When a damper's rod enters its cylinder it displaces oil, and this part makes room for that oil by moving down against a spring. It slides in a 22 mm anodised bore between a flat wall at z = 0 and a cap's rim at z = −28.5, and needs at least 16 mm of travel; a 3 mm oil port enters the side with its centre at z = −1.6, and no seal may reach it. The spring below is 16 mm outside and pushes with up to 70 N, so the oil stays under 2 bar, but it can heat to 85 °C. For filling, an M3 screw comes up the axis from below and must hold the part still. The damper belongs to a prosthetic knee that walks all day; 4,000 parts a year.

Less than 2 bar and 70 N is a light load, so the piston can be acetal, which slides on the anodised bore without scoring it and turns quickly from rod.

Acetal grows more than the aluminium round it: about 0.12 mm on this diameter for 65 K. The land is therefore 21.8 mm, which leaves 0.2 mm cold. One O-ring in a 19 mm groove does the sealing.

The body is 9 mm high with a 1 mm pip on top, so it travels 18.5 mm. The pip meets the wall first and holds the groove's upper edge 3.3 mm below it, just short of the port's lower edge at 3.1.

A pocket 16.5 mm wide and 3.2 deep centres the spring from below. A blind M3 thread in its floor takes the setting screw, and leaves the oil face closed.

CAD program (FreeCAD, mm):

```python
"""Floating piston. Here z = 0 is its upper face, which the pip stops 1 mm below the wall."""

import FreeCAD as App
import Part
from FreeCAD import Vector

BORE_D = 22
RING_GROOVE = 19
RING_W = 2.4
FLOAT_H = 9
FLOAT_POCKET = 3.2
FLOAT_PIP = (4, 1)
SPRING_POCKET_D = 16.5
FLOAT_PLAY, FLOAT_RING = 0.2, 3.5  # acetal grows 0.12 more than its bore in hot oil
Z = Vector(0, 0, 1)


def turned(profile):
    """Revolves (diameter, z) points about Z."""
    points = [(0, profile[0][1]), *profile, (0, profile[-1][1]), (0, profile[0][1])]
    half = Part.Face(Part.makePolygon([Vector(d / 2, 0, z) for d, z in points]))
    return half.revolve(Vector(0, 0, 0), Z, 360)


def groove(d, root, z0, z1):
    return [(d, z0), (root, z0), (root, z1), (d, z1)]


def peg(at, along, d, length):
    return Part.makeCylinder(d / 2, length, at, along)


def drilled(shape, at, along, d, depth, tap, tap_depth):
    """A tapped hole, drilled deep to its full diameter."""
    tip = Part.makeCone(d / 2, 0, 0.3 * d, at + along * depth, along)
    return shape.cut(peg(at, along, d, depth)).cut(tip).cut(peg(at, along, tap, tap_depth))


def piston_land(height, play, *grooves):
    """Each groove is its lower edge and its width."""
    d = BORE_D - play
    return [(d - 0.8, -height), (d, 0.4 - height), *[p for z, width in grooves for p in groove(d, RING_GROOVE, z, z + width)], (d, -0.4), (d - 0.8, 0)]


FLOAT_OUTSIDE = [*piston_land(FLOAT_H, FLOAT_PLAY, (-FLOAT_RING - RING_W / 2, RING_W)), (FLOAT_PIP[0], 0), FLOAT_PIP]  # the pip stops it with its seal short of the return port
FLOAT_HOLE = dict(at=Vector(0, 0, FLOAT_POCKET - FLOAT_H), along=Z, d=2.5, depth=4.5, tap=3, tap_depth=3.7)

piston = turned(FLOAT_OUTSIDE)
piston = piston.cut(peg(Vector(0, 0, -FLOAT_H), Z, SPRING_POCKET_D, FLOAT_POCKET))
piston = drilled(piston, **FLOAT_HOLE)

result = piston.removeSplitter()
Part.show(result)
```
